- Drives a black anodised aluminium rack from a stepper motor in an optical head. The same pinion must serve two places.
- Rack: module 1, 20° pressure angle; its pitch line is 12 mm from the shaft's axis.
- Motor shaft: 5 mm with a flat 0.5 mm deep over its last 15 mm, pointing down. Heights below are from the shaft's tip.
- Place A: the rack is 8 mm high, from 9.6 to 17.6 above the tip. The room is 29 mm across and reaches 0.4 below the tip.
- Place B: the rack's top is 2.8 mm below the tip, so the teeth must work beyond the shaft's end. There is 18 mm free above the tip.
- Motor torque: 0.26 N m at most.
- Runs dry, in short moves. 800 a year.

A 12 mm pitch radius at module 1 means 24 teeth. Free-cutting brass C360 suits turning and hobbing, and runs dry against an anodised rack.

The two places decide the form: 7 mm of teeth at one end and a 10 mm hub at the other. In place A the hub points down and the shaft runs through. In place B the pinion is turned over: the hub grips 8.7 mm of shaft and the teeth hang below its tip, with 5.5 mm of their width on the rack.

That is the worst case for strength. The tooth force is 0.26/0.012 = 22 N, and 22/(5.5 x 1 x 0.34) gives about 12 MPa at the root, low for brass.

The hub is 16 mm across, below the 21.5 mm root diameter, so the hob can run out over it. An M3 set screw halfway along the hub meets the shaft's flat in both places. The bore is 5.02 mm, close enough to keep the teeth true.

The model, in CadQuery:

```python
"""Pinion. Heights are from the hub's free end, with the teeth up as in place A.

That end is 0.1 mm above the shaft's tip in place A and, turned over, 8.7 mm above it in place B.
"""

import math
import cadquery as cq

MODULE = 1
TEETH = 24
PINION_HUB = 10
PINION_FACE = 7
PINION_R = MODULE * TEETH / 2
HUB_D = 16
SHAFT_BORE = 5.02
sin, cos = (lambda a, f=f: f(math.radians(a)) for f in (math.sin, math.cos))


base, root, tip = PINION_R * cos(20), PINION_R - 1.25 * MODULE, PINION_R + MODULE
involute = lambda r: math.degrees(math.sqrt((r / base) ** 2 - 1) - math.acos(base / r))
half = lambda r: 90 / TEETH + involute(PINION_R) - involute(max(r, base))
flank = lambda side, radii: [(r * cos(half(r)), side * r * sin(half(r))) for r in radii]
radii = [base + (tip - base) * k / 4 for k in range(5)]
tooth = (
    cq.Workplane("XY", origin=(0, 0, PINION_HUB))
    .moveTo(*flank(-1, [root - 0.5])[0])
    .lineTo(*flank(-1, [base])[0])
    .spline(flank(-1, radii[1:]), includeCurrent=True)
    .threePointArc((tip, 0), flank(1, [tip])[0])
    .spline(flank(1, radii[-2::-1]), includeCurrent=True)
    .lineTo(*flank(1, [root - 0.5])[0])
    .close()
    .extrude(PINION_FACE)
)

pinion = (
    cq.Workplane("XY")
    .circle(HUB_D / 2)
    .extrude(PINION_HUB)
    .faces(">Z")
    .workplane()
    .circle(root)
    .extrude(PINION_FACE)
)
for k in range(TEETH):
    pinion = pinion.union(tooth.rotate((0, 0, 0), (0, 0, 1), 360 * k / TEETH))

bore = cq.Workplane("XY").circle(SHAFT_BORE / 2).extrude(PINION_HUB + PINION_FACE)
set_screw = (
    cq.Workplane("XZ", origin=(0, HUB_D / 2, PINION_HUB / 2)).circle(3 / 2).extrude(7)
)

result = pinion.cut(bore).cut(set_screw)
```
